Elevators and rudders on a drone are each moved by a rod, and this lever passes the rod's pull to the wooden surface. Take the hinge line as origin, x forward, z toward the surface's far side. The rod's ball link is held by an M3 screw, 29 mm below the hinge and exactly under it. The surface's lower face slopes from z -6.5 at x -3, where its bevelled nose ends, to z -2.6 at x -36. In it are three 4.3 mm holes at x -10, -20 and -30, 7.5, 5.5 and 3.5 mm deep. The surface turns ±25 degrees, and fixed skin begins 1 mm ahead of the hinge. A stalled servo pulls with 83 N. Weather reaches it; 240 a year.

83 N acting some 25 mm below the wood makes about 2 N m, small for metal but enough to work a plain glued edge loose. So the lever gets pegs.

It is a flat piece of 3 mm 6061-T6, laser-cut. Three pegs, 2.8 wide and 7, 5 and 3 long, go into the wood's holes and are bonded; they shorten toward the tail because the wood thins. A 2.8 x 3 peg measures 4.1 across its corners, so it enters a 4.3 hole.

The ball link's screw goes straight into an M3 thread in the plate, with no nut. Vibration could back it out of a dry thread, which would free the surface, so it goes in with medium-strength threadlocker. That is put on the screw's end once it stands through the ball, so that none creeps into the joint. The front edge starts 6 mm behind the hinge and slants forward below, which keeps it off the fixed skin at full throw. From a 30 mm root the lever tapers to an end with R4 corners.

CAD program (build123d, mm):

```python
"""Tail horn, drawn flat: y here is the brief's z, and the plate's thickness runs along z."""

import math
from build123d import *

TAIL_WALL = 1.0
SIDES = (-1, 1)  # lower, upper face
STAB_HALF, STAB_LE, STAB_TE = 597, -1222, -1437
STAB = dict(rows=((-STAB_HALF, STAB_LE, STAB_TE), (STAB_HALF, STAB_LE, STAB_TE)), k=(0.12, 0.12), wall=TAIL_WALL)
LIP = 0.3  # height of the inside at the trailing edge
FLAP_CHORD = 47
ELEVATOR_Y = 301
TAIL_SERVO = dict(length=35.5, width=15, ears=48, ear=2, pitch=42, across=(0,), up=8, down=21, axis=8, top=14)
ARM = 29
ARM_T = 3
HORN_PEGS = ((-10, 7), (-20, 5), (-30, 3))
ELEVATOR = dict(panel=STAB, at=ELEVATOR_Y, length=598, throw=25, hinges=(-250, 45, 250), servo=TAIL_SERVO, servo_z=0, sweep=0)


def rounded(*corners):
    """A polygon through (x, y, radius)."""
    with BuildSketch() as shape:
        turn = sum(a[0] * b[1] - a[1] * b[0] for a, b in zip(corners, corners[1:] + corners[:1]))
        Polygon(*[c[:2] for c in corners[:: 1 if turn > 0 else -1]], align=None)
        for x, y, radius in corners:
            if radius:
                fillet(shape.vertices().sort_by_distance((x, y, 0))[0], radius)
    return shape.sketch


def plate(outline, thickness, holes=(), windows=()):
    """A flat piece with round holes (x, y, diameter) and windows (x, y, width, height, corner radius)."""
    with BuildPart() as flat:
        with BuildSketch():
            add(outline)
            for x, y, d in holes:
                with Locations((x, y)):
                    Circle(d / 2, mode=Mode.SUBTRACT)
            for x, y, w, h, r in windows:
                with Locations((x, y)):
                    RectangleRounded(w, h, r, mode=Mode.SUBTRACT) if r else Rectangle(w, h, mode=Mode.SUBTRACT)
        extrude(amount=thickness, dir=(0, 0, 1))
    return flat.part


def wedge(flap, x, side, grow):
    """z of a skin's face at x before a hinge, from the chord plane."""
    k = flap["panel"]["k"][side < 0] / math.cos(flap["sweep"])
    return side * (k * (FLAP_CHORD + x) + 0.9 * LIP + grow * math.hypot(1, k))


def hinge_z(flap):
    return sum(wedge(flap, 0, side, 0) for side in SIDES) / 2


def underside(flap, x):
    return wedge(flap, x, -1, flap["panel"]["wall"]) - hinge_z(flap)


flap = ELEVATOR

base = lambda x, up=0: (x, underside(flap, x) - 0.1 + up, 0)
pegs = [corner for x, long in HORN_PEGS for corner in (base(x + 1.4), (x + 1.4, base(x, long)[1], 0), (x - 1.4, base(x, long)[1], 0), base(x - 1.4))]

# The hole is the M3 thread, in which threadlocker holds the ball link's screw
result = plate(rounded(base(-6), *pegs, base(-36), (-3, -ARM - 4.5, 4), (5.5, -ARM - 4.5, 4), (5.5, -ARM + 3, 4)), ARM_T, [(0, -ARM, 3)])
```
